Please design the toothed plate that drives a rubber track on an orchard platform.

The belt has a pitch of 60 mm, measured at its cord, which lies 17 mm outside its running face. Each link has a window 30 mm long and 19 mm wide. Two rows of guide horns, on the belt's steel cores, leave 20 mm between them. Ten links must pass per turn. The plate sits on a hub with a 55 mm spigot and a 60 mm shoulder.

Peak torque is 500 N m, either way round. Mud and grit get between teeth and belt all day. We need 400 a year.

Ten links of 60 mm make a pitch circle of 600 / 3.14 = 191 mm. The running face lies 17 mm further in, so the root radius is 78.5 mm.

The plate is 15 mm thick, which leaves 2 mm at each side of the window. The teeth reach 92 mm radius and taper to 12 mm at the tip, with 4 mm corners, so they enter a 30 mm window easily.

Strength is not the problem. If one tooth takes all the torque near its tip, about 5.4 kN x 13.5 mm on a root 19.7 mm wide gives 75 MPa. Grit is the problem, so the plate is 450 HB wear steel, laser cut to its final outline with no machining of the teeth. The bore is 55.3 mm, a slip fit on the spigot. Steel this hard can crack beside a weld, so it is preheated before it is welded to the hub.

The part in CadQuery (millimetres):

```python
"""Sprocket."""

import cadquery as cq

SPROCKET_TEETH, SPROCKET_ROOT_R, SPROCKET_TIP_R, SPROCKET_T = 10, 78.5, 92, 15
HUB_SPIGOT = 55

tooth = (
    cq.Workplane("XY")
    .polyline([(SPROCKET_ROOT_R - 4, -11), (SPROCKET_TIP_R, -6), (SPROCKET_TIP_R, 6), (SPROCKET_ROOT_R - 4, 11)])
    .close()
    .extrude(SPROCKET_T)
    .edges("|Z and >X")
    .fillet(4)
)

sprocket = cq.Workplane("XY").circle(SPROCKET_ROOT_R).circle((HUB_SPIGOT + 0.3) / 2).extrude(SPROCKET_T)
for k in range(SPROCKET_TEETH):
    sprocket = sprocket.union(tooth.rotate((0, 0, 0), (0, 0, 1), k * 360 / SPROCKET_TEETH))

result = sprocket
```
